Please draw the front and top of a small control box that stands on a welding tractor among spatter and dust. Datum: on the deck, under the middle of the box's width and 16.5 ahead of its back; x across, y rearward, z up, in mm.

- Base block inside: front face y −56.5, 49.2 wide, M3 threads at x ±21.5, z 4.5.
- Flat side sheets close it at x ±25. A back sheet, 50 wide with its outer face at y 16.5, rises to z 96.5.
- Operating panel: 53 x 83, leaning back 30 degrees, the middle of its underside at y −37.4, z 70. M3 screws at ±22 across and ±37 along. Its switches reach 14 deep, within 42 x 60.
- Two sockets with 12 mm barrels through the front, x ±12.5, z 18.
- Motor: 36 diameter at (−6.3,−5.5), up to z 79.

The box lifts off upward for service. 300 a year.

Front, slope, top and a short rear lip follow one another round the box, so they can be one strip of 2 mm DC01, laser-cut and bent three times. The flat sides and back are then welded on, and the box is powder-coated as a whole.

The panel sets the profile. Its 83 mm need a slope of 84 mm, which at 30 degrees rises 73 mm. From the knee at z 33.5 the top comes to 106.5, well over the motor. Below the knee the upright front has room for both sockets, in 12.2 mm holes.

The slope has a 43 x 62 mm window for the switches. Its M3 panel threads lie above and below the window, tapped after bending so that they fit the panel.

The front's inner face lies at y −56.5, against the base block, and two 3.4 mm holes take its screws. The lip is 10 mm deep and meets the back sheet at z 96.5.

The model, in CadQuery:

```python
"""Box wrap."""

from math import cos, radians, sin
import cadquery as cq

BOTH = (-1, 1)

BOX_W = 54
BOX_T = 2
BOX_FRONT = -58.5
BOX_BACK = 16.5
KNEE_H = 33.5
BOX_H = 106.5
PANEL_LEAN = 30
WRAP_W = BOX_W - 2 * BOX_T
BOX_LIP = 10  # of the wrap, where the back is welded on
SLOPE_L = (BOX_H - KNEE_H) / cos(radians(PANEL_LEAN))
BOX_CORNERS = [(BOX_FRONT, 0), (BOX_FRONT, KNEE_H), (BOX_FRONT + SLOPE_L * sin(radians(PANEL_LEAN)), BOX_H), (BOX_BACK, BOX_H), (BOX_BACK, 0)]
SLOPE = cq.Plane(
    origin=(0, BOX_FRONT, KNEE_H),
    xDir=(1, 0, 0),
    normal=(0, -cos(radians(PANEL_LEAN)), sin(radians(PANEL_LEAN))),
)
PANEL_WINDOW = (43, 62)
PANEL_SCREWS = [(a * 22, SLOPE_L / 2 + b * 37) for a in BOTH for b in BOTH]
SOCKETS = [(s * 12.5, 18) for s in BOTH]  # GX12
BOX_SCREW_X, BOX_SCREW_Z = 21.5, 4.5

wrap = (
    cq.Workplane("YZ")
    .polyline(BOX_CORNERS)
    .close()
    .extrude(WRAP_W / 2, both=True)
    .edges("|X and (not <Z)")
    .fillet(2 * BOX_T)
    .faces("<Z or <X or >X")
    .shell(-BOX_T)
)

window = cq.Workplane(SLOPE).center(0, SLOPE_L / 2).box(*PANEL_WINDOW, 4 * BOX_T)
panel_screws = cq.Workplane(SLOPE).pushPoints(PANEL_SCREWS).circle(3 / 2).extrude(-2 * BOX_T)

front = cq.Workplane("XZ", origin=(0, BOX_FRONT, 0))
sockets = front.pushPoints(SOCKETS).circle(12.2 / 2).extrude(-2 * BOX_T)
box_screws = (
    front.pushPoints([(s * BOX_SCREW_X, BOX_SCREW_Z) for s in BOTH])
    .circle(3.4 / 2)
    .extrude(-2 * BOX_T)
)

back = cq.Workplane("XY", origin=(0, BOX_BACK, 0)).box(
    BOX_W, 4 * BOX_T, BOX_H - BOX_LIP, centered=(True, True, False)
)

result = wrap.cut(window).cut(sockets).cut(box_screws).cut(back).cut(panel_screws)
```
